Two upright hoops guard the camera of a racing quadcopter. Positions are (y, height): y from the craft's centre toward the nose, height from the top of the arms.

- Stands on arm heels that end at y ±36.5. M3 screws come up at y ±31 and reach 8 mm height. They must not shake loose.
- Cross ties touch the inner face, 9.5 mm from the craft's middle; a side plate touches the outer, at 14.5 mm, with a recess 5 x 4.6 mm and 0.9 mm deep at (31, 5.5). M3 tie screws at (24, 48.2), (40.8, 16.4), (11, 46.1), (1.8, 42.2).
- An antenna plate rests on the tail, sloping up toward the nose at 45 degrees, with an M3 screw at (−28.5, 22.5).
- The camera body, 26 mm square, turns about (23, 26) from 15 to 58 degrees upward. It keeps that size from 4.5 mm behind to 3 mm ahead of the pivot, tapers to 17.4 mm at 8 mm ahead, and passes through the hoop's plane. The lens reaches y 44.9.
- A 36 mm controller sits centrally, its top at 13.6 mm.
- Crash: 150 N rearward on the nose, at 32 mm height.
- 1,000 a year, light, no costly tooling.

The crash sets the material. With feet 62 mm apart, 150 N at 32 mm lifts the front foot with about 78 N, and screws must hold in a 5 mm edge. Laminate would split there, so the hoop is milled from 7075 plate.

It is an arch, open below to span the controller and wide enough inside for the turning camera. The nose runs at y 45.6, just ahead of the lens, so anything flat meets the hoop before the lens. The top is at 52.3 mm. Nine windows lighten the band between the screw holes, and its edges are chamfered 0.3 mm.

Each foot has a window for an M3 lock nut, 3.5 mm above the heel. It is 0.08 mm tight on the flats of a full 5.5 mm nut, so such a nut stays when the screw is out. Standard nuts go down to 5.32 mm, and one under 5.42 mm is loose in the window: it needs a drop of glue on its flats. Relieved lower corners let it sit flat. The nut is 6.35 mm over its corners and stands about 0.7 mm out of each face; in front, the side plate's recess makes room for it. The screw hole runs on beyond the screw's tip and breaks out above it, at 10.2 mm.

The tail is cut flat at 45 degrees for the antenna plate, with an M3 thread right through the band. The four tie holes are 3.2 mm.

The part in CadQuery (millimetres):

```python
"""Hoop. Lies flat: x is the frame's y, y is the height above the arms."""

from math import cos, radians, sin
import cadquery as cq

M3 = 3
M3_CLEAR = 3.2
NUT_AF, NUT_HIGH = 5.5, 4  # standard M3 lock nut
HEEL_END = 36.5
HOOP_T = 5
HOOP_EDGE = 0.3
HOOP_NOSE, HOOP_TOP, FOOT_START, FOOT_TOP = 45.6, 52.3, 26, 10.2
SEAT_ANGLE, SEAT = 45, (-28.5, 22.5)  # the antenna plate's flat, and its screw on it
SEAT_WAY = (cos(radians(SEAT_ANGLE)), sin(radians(SEAT_ANGLE)))
CHIN, NOSE, CROWN = (HOOP_NOSE, 14, 48), (HOOP_NOSE, HOOP_TOP, 20), (13, HOOP_TOP, 52)
SEAT_ENDS = [(24.6, 65), (-9.2, 14)]  # the corners up and down the slope from that screw, and their radii
BACK, TAIL = [(SEAT[0] + run * SEAT_WAY[0], SEAT[1] + run * SEAT_WAY[1], radius) for run, radius in SEAT_ENDS]
HOOP_OUTSIDE = [(HEEL_END, 0, 0), CHIN, NOSE, CROWN, BACK, TAIL, (-HEEL_END, 0, 0)]
HOOP_INSIDE = [(-FOOT_START, 0, 0), (-24.1, 18, 17), (-3, 34.5, 50), (16.5, 42.4, 40), (37.6, 42.4, 13),
               (37.6, 18, 20), (35.6, FOOT_TOP, 4), (FOOT_START, FOOT_TOP, 1.5), (FOOT_START, 0, 0)]
WINDOW_R = 1.1
HOOP_WINDOWS = [
    [(-33.2, 10.2, 2), (-27.2, 10.2, 2), (-26, 15.4, 2), (-31, 19.8, 2)],
    [(-25.4, 22.8, 1.5), (-20.8, 22.6, 2), (-6.2, 34, WINDOW_R), (-9, 38.6, WINDOW_R), (-18, 30.6, 30)],
    [(-7.8, 39.2, WINDOW_R), (-5, 34.8, WINDOW_R), (-0.4, 37.6, WINDOW_R), (-1.9, 43.2, WINDOW_R)],
    [(4.6, 40.4, WINDOW_R), (9, 42, WINDOW_R), (7.6, 47.6, WINDOW_R), (3.8, 46, WINDOW_R)],
    [(13.8, 43.2, WINDOW_R), (21.4, 44, WINDOW_R), (20.8, 50.4, 1.5), (13.8, 49.4, WINDOW_R)],
    [(26.8, 44.2, WINDOW_R), (32, 42.2, WINDOW_R), (35.6, 48.2, 1.5), (27.2, 51, 1.5)],
    [(33.2, 41.4, WINDOW_R), (37.6, 37.8, 10), (39.2, 33, WINDOW_R), (44.2, 33, 1.5), (42.4, 41.6, 14), (36.8, 47.2, 1.5)],
    [(39.2, 31.6, WINDOW_R), (39, 19.4, WINDOW_R), (43.2, 19.4, WINDOW_R), (44.1, 31.6, 1.5)],
    [(36, 7.4, WINDOW_R), (39.3, 7.4, WINDOW_R), (42.2, 13.4, WINDOW_R), (38.2, 13.4, WINDOW_R)],
]
FOOT_Y = 31  # a screw comes up through each heel
FEET = (FOOT_Y, -FOOT_Y)
NUT_PRESS = 0.08  # a lock nut of full size is pressed into each foot's window, tight on its flats and its crown
NUT_W, NUT_H, NUT_RELIEF_R = NUT_AF - NUT_PRESS, NUT_HIGH - NUT_PRESS / 2, 1.05
NUT_FLOOR, FOOT_HOLE_DEPTH = 3.5, 11.5  # each screw ends one turn past its nut's nylon ring, in a hole through the window's roof
SEAT_HOLE_DEPTH = 11  # tapped right through the band
FRONT_STANDOFFS = [(24, 48.2), (40.8, 16.4)]
REAR_STANDOFFS = [(11, 46.1), (1.8, 42.2)]


def rounded(corners):
    """A face inside the corners (x, y, radius)."""
    points = [corner[:2] for corner in corners]
    face = cq.Sketch().polygon(points + points[:1])
    for x, y, radius in corners:
        if radius:
            face = face.reset().vertices(cq.selectors.NearestToPointSelector((x, y, 0))).fillet(radius)
    return face.reset()


def nut_window(y):
    """The window for a foot's lock nut; its lower corners are relieved, so that the nut sits flat."""
    inset = 0.7 * NUT_RELIEF_R
    return (
        cq.Sketch()
        .push([(y, NUT_FLOOR + NUT_H / 2)])
        .rect(NUT_W, NUT_H)
        .reset()
        .vertices(">Y")
        .fillet(NUT_RELIEF_R)
        .reset()
        .push([(y + side * (NUT_W / 2 - inset), NUT_FLOOR + inset) for side in (1, -1)])
        .circle(NUT_RELIEF_R)  # a cutter leaves no square corner
        .reset()
        .clean()
    )


def hoop_outline():
    return rounded(HOOP_OUTSIDE + HOOP_INSIDE)


hoop = cq.Workplane("XY").placeSketch(hoop_outline()).extrude(HOOP_T)
hoop = hoop.faces("|Z").edges().chamfer(HOOP_EDGE)
for window in [*map(rounded, HOOP_WINDOWS), *map(nut_window, FEET)]:
    hoop = hoop.cut(cq.Workplane("XY").placeSketch(window).extrude(HOOP_T))

standoff_holes = (
    cq.Workplane("XY")
    .pushPoints(FRONT_STANDOFFS + REAR_STANDOFFS)
    .circle(M3_CLEAR / 2)
    .extrude(HOOP_T)
)
foot_holes = (
    cq.Workplane(cq.Plane((0, 0, HOOP_T / 2), (1, 0, 0), (0, 1, 0)))
    .pushPoints([(y, 0) for y in FEET])
    .circle(M3_CLEAR / 2)
    .extrude(FOOT_HOLE_DEPTH)
)
seat_hole = (
    cq.Workplane(cq.Plane((*SEAT, HOOP_T / 2), (0, 0, 1), (SEAT_WAY[1], -SEAT_WAY[0], 0)))
    .circle(M3 / 2)
    .extrude(SEAT_HOLE_DEPTH)
)

result = hoop.cut(standoff_holes).cut(foot_holes).cut(seat_hole)
```
